Design the plate that closes the front of the belly of a pipe crawler. The belly is a folded pan of 2 mm sheet, 256 mm wide and 70 mm deep, with 11 mm outer radii at its lower corners. It hangs from a base plate 10 mm thick, whose sides it covers right up to the top face, so its 70 mm count from there.

Take the middle of the base plate's top edge as datum. Eight M4 threads in that edge lie 5 mm down, at 37, 46, 108 and 117 mm to each side. The pan's end butts against your part but isn't screwed to it.

The pipe is round, 700 mm in bore, with its axis 243 mm above the datum. Keep at least 10 mm away from it. Loose scale will knock on the outside, and oil and water get everywhere. The belly drains through holes of its own. Weight counts. Twenty a year.

The outline follows the pan: 256 × 70 mm with 11 mm lower corners. Those corners reach out to 335 mm from the pipe's axis, so 15 mm is left to the wall.

The plate is 6 mm thick 6061, held by eight 4.5 mm clearance holes along its top. Knocks from the front press it against the pan's end, so the lower edge needs no screws.

A solid plate would weigh about 290 g. I mill a pocket 232 × 46 mm and 3.5 mm deep into the inner face, which saves about 100 g and leaves 2.5 mm. The outside stays smooth. The rim is 12 mm wide at the sides and 10 mm at the bottom, so the pan's 2 mm edge always bears on full thickness.

The pocket's 8 mm corners suit an ordinary cutter. The holes are drilled in a jig, and paint protects the plate.

The part in build123d (millimetres):

```python
"""Front wall."""

import math
from build123d import *

def grid(xs, ys, zs):
    return [(x, y, z) for x in xs for y in ys for z in zs]


def both(v):
    return (-v, v)


CLEAR = {2.5: 2.9, 3: 3.4, 4: 4.5, 5: 5.5, 6: 6.6, 8: 9, 10: 10.5}
BASE_W = 256
BASE_H = 70
BASE_T = 10
PAN_R = 11
WALL_T = 6
WALL_POCKET = (116, (-60, -14), 3.5)
WALL_SCREWS = (-117, -108, -46, -37, 37, 46, 108, 117)
X, Y, Z = Vector(1, 0, 0), Vector(0, 1, 0), Vector(0, 0, 1)
ADD = Mode.ADD
CUT = Mode.SUBTRACT


def facing(point, way, x_dir=None):
    return Plane(origin=point, z_dir=way, x_dir=x_dir).location


def outline(corners):
    """A face through corners (u, v), or (u, v, radius) where the corner is rounded."""
    spots, ends, edges = [Vector(c[0], c[1]) for c in corners], [], []
    for k, (corner, p) in enumerate(zip(corners, spots)):
        if len(corner) < 3 or not corner[2]:
            ends.append((p, None, p))
            continue
        a, b = (spots[k - 1] - p).normalized(), (spots[(k + 1) % len(spots)] - p).normalized()
        half = math.acos(a.dot(b)) / 2
        run = corner[2] / math.tan(half)
        ends.append((p + a * run, p + (a + b).normalized() * (corner[2] / math.sin(half) - corner[2]), p + b * run))
    for (start, mid, end), following in zip(ends, ends[1:] + ends[:1]):
        if mid is not None:
            edges.append(Edge.make_three_point_arc(start, mid, end))
        if (following[0] - end).length > 1e-6:
            edges.append(Edge.make_line(end, following[0]))
    face = Face(Wire(edges))
    return face if face.normal_at().Z > 0 else -face


def sweep_flat(axis, span, section, mode=ADD):
    """Extrudes a section between two places on an axis; it is drawn in y z, x z or x y."""
    plane = Plane.YZ.offset(span[0]) if axis is X else Plane.XZ.offset(-span[1]) if axis is Y else Plane.XY.offset(span[0])
    with BuildSketch(plane) as sketch:
        add(section)
    extrude(sketch.sketch, amount=span[1] - span[0], dir=plane.z_dir, mode=mode)


def slab(axis, span, corners, mode=ADD):
    sweep_flat(axis, span, outline(corners), mode)


def block(x, y, z, r=0, axis=Z, mode=ADD):
    """A block between limits, with the edges along the axis rounded."""
    span, u, v = (x, y, z) if axis is X else (y, x, z) if axis is Y else (z, x, y)
    slab(axis, span, [(u[0], v[0], r), (u[1], v[0], r), (u[1], v[1], r), (u[0], v[1], r)], mode)


def holes(points, way, profile):
    """Cuts a hole of profile (radius, depth) at each point of the face that looks along way."""
    rim = [(0, 0, 0), *((r, 0, -depth) for r, depth in profile), (0, 0, -profile[-1][1])]
    tool = Solid.revolve(Face(Wire.make_polygon(rim)), 360, Axis.Z)
    with Locations(*[facing(p, way) for p in points]):
        add(tool, mode=CUT)


def drilled(d, points, way, depth):
    holes(points, way, [(d / 2, 0), (d / 2, depth)])


def cleared(m, points, way, depth):
    drilled(CLEAR[m], points, way, depth)


def end_wall():
    x = BASE_W / 2
    slab(Y, (0, WALL_T), [(-x, 0), (-x, -BASE_H, PAN_R), (x, -BASE_H, PAN_R), (x, 0)])
    cleared(4, grid(WALL_SCREWS, [WALL_T], [-BASE_T / 2]), Y, WALL_T)


x, z, depth = WALL_POCKET
with BuildPart() as wall:
    end_wall()
    block(both(x), (0, depth), z, 8, Y, CUT)

result = wall.part
```
